Through this part an electrician sees whether a red flag has moved under the top of a surge-protection plug. It closes a seat 4.6 long (x) and 12.8 wide (y), sunk 1.1 into a crown of radius 170 that peaks at z 43 above the plug's underside; the seat is centred at x −17.5, and the opening below it measures 3.3 × 11.6. Under each y end of the seat is a pocket, 2.0 long at x −17.3, that reaches 0.6 beyond the seat and has its roof at z 41.35. The part goes in from above, must stay in when touched or wiped, and must be flame-retardant to V-0; the plugs need 400,000 a year.

A clear window that snaps in and resists flame points to polycarbonate, moulded in polished steel. It is 4.4 × 12.6 mm, which leaves 0.2 mm of play in the seat, and 1 mm thick. Its faces follow the crown's curve, and the top lies 0.1 mm below it, so nothing stands proud to catch.

A barb near the middle of each short end holds it. Each is 1.6 mm wide and stands out 0.4 mm, which puts 0.3 mm under the seat's edge. The barbs are ramped below and flat above: the pane bows a little as it is pressed in, then the flats come to rest 0.05 mm under the pockets' roofs. No glue is needed, which could cloud the view.

The mould parts level with the barbs' flat faces, so neither half needs a slide.

The part in FreeCAD (millimetres):

```python
"""Pane."""

import math

import FreeCAD as App
import Part
from FreeCAD import Vector

PLAY = 0.2
CAP_H = 43
CROWN_R = 170
PANE_X, PANE_L, PANE_W, PANE_T = -17.5, 4.6, 12.8, 1
PANE_BARB_X, PANE_BARB_W, PANE_BARB_Z = -17.3, 1.6, CAP_H - 1.7


def span(middle, size):
    return middle - size / 2, middle + size / 2


def barb(width, reach, height):
    """A snap barb that stands out along +x: flat below, ramped above."""
    points = [(-0.4, 0), (reach, 0), (reach, 0.5), (-0.4, height), (-0.4, 0)]
    profile = Part.makePolygon([Vector(x, -width / 2, z) for x, z in points])
    return Part.Face(profile).extrude(Vector(0, width, 0))


def crown(x, y, depth):
    """A point at x on the curve of the plug's top, or on one that lies deeper."""
    return Vector(x, y, CAP_H - CROWN_R + math.sqrt((CROWN_R - depth) ** 2 - x ** 2))


x0, x1 = span(PANE_X, PANE_L - PLAY)
y0, y1 = span(0, PANE_W - PLAY)
top = [crown(x, y0, 0.1) for x in (x0, PANE_X, x1)]
bottom = [crown(x, y0, 0.1 + PANE_T) for x in (x0, PANE_X, x1)]
profile = Part.Wire([
    Part.Arc(*bottom).toShape(),
    Part.LineSegment(bottom[2], top[2]).toShape(),
    Part.Arc(*reversed(top)).toShape(),
    Part.LineSegment(top[0], bottom[0]).toShape(),
])
pane = Part.Face(profile).extrude(Vector(0, y1 - y0, 0))

# a barb at each end; the pane bows as it snaps in
barbs = []
for k in (-1, 1):
    turn = App.Rotation(Vector(1, 0, 0), 180) * App.Rotation(Vector(0, 0, 1), -k * 90)
    place = App.Placement(Vector(PANE_BARB_X, k * (PANE_W - PLAY) / 2, PANE_BARB_Z), turn)
    barbs.append(barb(PANE_BARB_W, 0.4, 1.2).transformed(place.toMatrix()))

result = pane.multiFuse(barbs).removeSplitter()
Part.show(result)
```
